Background: the shell between the pod and the left motor of a 2.9 kg survey drone. Carbon tubes carry the bending; the shell gives the shape and passes lift to them.

Datum: nose station on the boom's axis, x aft, y right, z up.

- Ends at y -151.8 and -310. Eppler 205, set at 1.3°; leading edge at z 21, x 269, chord 230 at y -150; x 280, chord 204 at y -310.
- Tubes: 10 mm at x 314, z 24.5, right through; 8 mm at x 415, z 22, ending at y -300; 6 mm at x 329, z 24.5, from y -154 outward.
- Lock blocks at x 295 and 430, 20 wide, with round ends at y -167.
- Leads with their plugs run from x 350 to 380 and leave downward at x 367, y -310.
- A vertical M3 bolt clamps the motor's nacelle at x 300, y -310.
- A 3 mm hinge rod enters 7 mm at x 435.
- Lift outboard of the root: 42 N at 4 g.
- Printers build 250 x 210, 210 high.

As the tubes take the bending, the skin can be a single bead of PLA, drawn 0.5 mm. A second bead would add about 35 g to this panel. It prints standing on its outer end, 158 mm high, on a 0.6 mm rib.

Each tube runs in a sleeve on a 0.9 mm web from skin to skin, which hands the lift over along the whole length. The bores are 0.3 mm over size. The rear one stops at y -300.5, so its tube cannot wander outward.

Two 0.5 mm webs bound the wiring channel, and another stiffens the skin at x 455. The outlet below has 45° points, so it closes without support.

Apart from its leading and trailing edges, the thin shell is solid only where something bears on it: a block 8 mm wide at the nacelle's bolt and another round the hinge rod's end. The lock pockets are 0.2 mm larger all round than their blocks, for glue.

The part in CadQuery (millimetres):

```python
"""Left inner wing panel."""

import math
import cadquery as cq

BOND, SEAM = 0.2, 0.1  # glue lines: in a seat, and between two flat ends
SLIDE = 0.3  # play of a tube in its bore
SKIN = 0.5  # wing and fin skins, webs and sleeves: one bead, laid 0.4 wide
WALL = 0.9  # two beads
RIB = 0.6  # ribs and frames at the seams: two layers
EDGE = 0.8  # trailing edges
FAR = 400  # reach of a cut that goes right through
M3_CLEAR = 3.4
INSERT_BOSS = 8
E205_UPPER = [(1, 1.6), (4, 3.5), (10, 5.55), (20, 7.45), (34, 8.2), (50, 7.15), (70, 4.5), (85, 2.3), (100, 0)]  # Eppler 205
E205_LOWER = [(1, -1.2), (4, -1.85), (10, -2.3), (20, -2.45), (34, -2.2), (50, -1.75), (70, -1.15), (85, -0.65), (100, 0)]
ROOT_Y, PANEL_Y, TIP_Y = 150, 310, 580
ROOT_X, TIP_X, ROOT_CHORD, TIP_CHORD, WING_Z = 269, 299, 230, 160, 21
WING_DROP = 2.2  # incidence: per cent of the chord
ROOT_PLATE = 1.6
MAIN_SPAR = dict(d=10, length=800, x=314, z=24.5)
REAR_SPAR = dict(d=8, length=600, x=415, z=22)
OUTER_SPAR = dict(d=6, length=430, x=329, z=24.5)
CHANNEL_X, CHANNEL_W, CHANNEL_Z = 365, 30, (17, 29)
OUTLET_X, OUTLET_SIZE = 367, (28, 22)  # the channel opens downward behind the nacelle; pointed, so that it prints unsupported
AFT_WEB_X = 455
LOCKS_X = (295, 430)
LOCK_W = 20
LOCK_END_Y = 167
AILERON_END_Y = 560
AILERON_HINGE_X = (435, 414.5)
AILERON_ROD_D = 3
AILERON_ROD_IN = 7
NACELLE_BOLT_X = 300
Y, Z = cq.Vector(0, 1, 0), cq.Vector(0, 0, 1)
ALL = (-FAR, 3 * FAR)


def curve(knots, values):
    """The natural cubic spline through the values, as a function."""
    steps = [b - a for a, b in zip(knots, knots[1:])]
    slopes = [(b - a) / h for a, b, h in zip(values, values[1:], steps)]
    rows = [(0, 0)]
    for k in range(1, len(steps)):
        pivot = 2 * (steps[k - 1] + steps[k]) - steps[k - 1] * rows[-1][0]
        rows.append((steps[k] / pivot, (6 * (slopes[k] - slopes[k - 1]) - steps[k - 1] * rows[-1][1]) / pivot))
    bends = [0]
    for factor, rest in reversed(rows):
        bends = [rest - factor * bends[0]] + bends

    def at(t):
        k = sum(knot <= t for knot in knots[1:-1])
        b = (t - knots[k]) / steps[k]
        a = 1 - b
        return a * values[k] + b * values[k + 1] + ((a**3 - a) * bends[k] + (b**3 - b) * bends[k + 1]) * steps[k] ** 2 / 6

    return at


def profile(upper, lower, length):
    """Height of a round-nosed section at s, which runs from -1 (lower trailing edge) to 1 (upper); s squared is the share of the length."""
    knots = [-math.sqrt(x / length) for x, _ in reversed(lower)] + [0] + [math.sqrt(x / length) for x, _ in upper]
    return curve(knots, [z for _, z in reversed(lower)] + [0] + [z for _, z in upper])


def spread(first, last, count):
    return [first + (last - first) * k / (count - 1) for k in range(count)]


def between(t, knots, values):
    return values[0] + (values[1] - values[0]) * ((t - knots[0]) / (knots[1] - knots[0]))


def around(middle, width):
    return middle - width / 2, middle + width / 2


def inset(points, by):
    """A line of points moved to its right."""
    moved = []
    for k, (u, v) in enumerate(points):
        a, b = points[max(k - 1, 0)], points[min(k + 1, len(points) - 1)]
        length = math.dist(a, b)
        moved.append((u + by * (b[1] - a[1]) / length, v - by * (b[0] - a[0]) / length))
    return moved


def block(xs, ys, zs):
    """A box between these bounds."""
    bounds = (xs, ys, zs)
    return cq.Workplane("XY", origin=tuple(sum(b) / 2 for b in bounds)).box(*(abs(b - a) for a, b in bounds))


def bore(start, way, d, length):
    """A cylinder from a point along a direction."""
    return cq.Workplane(obj=cq.Solid.makeCylinder(d / 2, length, cq.Vector(start), way))


def spar_web(start, d, length):
    """A sleeve for a spar, on a web from skin to skin."""
    sleeve = cq.Workplane("XZ", origin=start).circle((d + SLIDE) / 2 + SKIN).extrude(-length)
    web = cq.Workplane("XZ", origin=start).rect(WALL, FAR).extrude(-length)
    return sleeve.union(web)


E205 = profile(E205_UPPER, E205_LOWER, 100)
SOLID_NOSE, SOLID_TAIL = 1, 6  # a hollow section is solid so far from its leading and from its trailing edge


def wing_foil(s):
    return E205(s) - WING_DROP * s * s


def foil_point(chord, s, depth=0.0):
    """A point (x, z) of a section whose leading edge is at the origin, depth under its skin."""
    return inset([(chord * t * t, chord * wing_foil(t) / 100 + EDGE / 2 * t * abs(t)) for t in (s - 1e-4, s, s + 1e-4)], depth)[1]


def wing_at(y):
    """Leading edge and chord of the wing at y."""
    return tuple(between(y, (ROOT_Y, TIP_Y), ends) for ends in ((ROOT_X, TIP_X), (ROOT_CHORD, TIP_CHORD)))


def foil_wire(y, depth=0.0):
    """A section: its outline, or the room inside a skin of that depth."""
    x, chord = wing_at(y)
    plane = cq.Workplane("XZ", origin=(x, y, WING_Z))

    def run(first, last, count):
        return [foil_point(chord, s, depth) for s in spread(first, last, count)]

    if depth <= 0:
        return plane.spline(run(-1, 1, 29), parameters=list(range(29))).close().val()
    start, end = math.sqrt(SOLID_NOSE / chord), math.sqrt(1 - SOLID_TAIL / chord)
    lower, upper = run(-end, -start, 13), run(start, end, 13)
    return (
        plane.spline(lower, parameters=list(range(13)))
        .lineTo(*upper[0])
        .spline(upper, parameters=list(range(13)))
        .close()
        .val()
    )


def taper(ys, depth=0.0):
    """The wing between two stations, or the room in it."""
    return cq.Workplane(obj=cq.Solid.makeLoft([foil_wire(y, depth) for y in ys], True))


def hinge_point(x, y):
    """Half way between the skins."""
    nose, chord = wing_at(y)
    s = math.sqrt((x - nose) / chord)
    return cq.Vector(x, y, WING_Z + chord * (wing_foil(s) + wing_foil(-s)) / 200)


AILERON_HINGE = [hinge_point(x, y) for x, y in zip(AILERON_HINGE_X, (PANEL_Y, AILERON_END_Y))]
AILERON_AXIS = (AILERON_HINGE[1] - AILERON_HINGE[0]).normalized()
AILERON_ROD_AT = between(PANEL_Y - AILERON_ROD_IN, (PANEL_Y, AILERON_END_Y), AILERON_HINGE)

RIB_OUT_Y = ROOT_Y + BOND / 2 + ROOT_PLATE


def make_right_inner_wing_panel():
    """A thin skin on spanwise webs, with a rib where it stands on the printer's bed."""
    foot, top = PANEL_Y - SEAM / 2, RIB_OUT_Y + SEAM
    span = (top - 1, foot + 1)
    spars = [MAIN_SPAR, REAR_SPAR]

    structure = block(ALL, (foot - RIB, foot + 1), ALL).cut(block(around(CHANNEL_X, CHANNEL_W), span, CHANNEL_Z))
    for spar in [OUTER_SPAR] + spars:
        structure = structure.union(spar_web((spar["x"], span[0], spar["z"]), spar["d"], span[1] - span[0]))
    for x in around(CHANNEL_X, CHANNEL_W + SKIN):
        structure = structure.union(block(around(x, SKIN), span, ALL))
    structure = (
        structure.union(block(around(NACELLE_BOLT_X, INSERT_BOSS), around(PANEL_Y, INSERT_BOSS), ALL))
        .union(block(around(AFT_WEB_X, SKIN), span, ALL))
        .union(block(around(AILERON_HINGE_X[0], 8), (PANEL_Y - AILERON_ROD_IN - 2, span[1]), ALL))
    )

    room = taper(span, SKIN).cut(structure)
    panel = taper((top, foot)).cut(room)

    for spar in spars:
        panel = panel.cut(bore((spar["x"], 0, spar["z"]), Y, spar["d"] + SLIDE, spar["length"] / 2 + 0.5))
    panel = (
        panel.cut(bore((OUTER_SPAR["x"], 0, OUTER_SPAR["z"]), Y, OUTER_SPAR["d"] + SLIDE, 2 * FAR))
        .cut(bore(AILERON_ROD_AT - AILERON_AXIS * BOND, AILERON_AXIS, AILERON_ROD_D + SLIDE, FAR))
        .cut(bore((NACELLE_BOLT_X, PANEL_Y, 0), Z, M3_CLEAR, FAR))
    )

    # a slot whose ends close at 45 degrees
    tip, half = OUTLET_SIZE[0] / 2, OUTLET_SIZE[1] / 2
    outlet = (
        cq.Workplane("XY", origin=(OUTLET_X, PANEL_Y, CHANNEL_Z[0] + 1))
        .polyline([(0, -tip), (half, half - tip), (half, tip - half), (0, tip), (-half, tip - half), (-half, half - tip)])
        .close()
        .extrude(-FAR)
    )

    # the half-round plan of the wing locks
    locks = (
        cq.Workplane("XY")
        .pushPoints([(x, LOCK_END_Y - LOCK_W) for x in LOCKS_X])
        .slot2D(2 * LOCK_W + 2 * BOND, LOCK_W + 2 * BOND, 90)
        .extrude(FAR)
    )
    return panel.cut(outlet).cut(locks)


right = make_right_inner_wing_panel()

result = right.mirror("XZ")
```
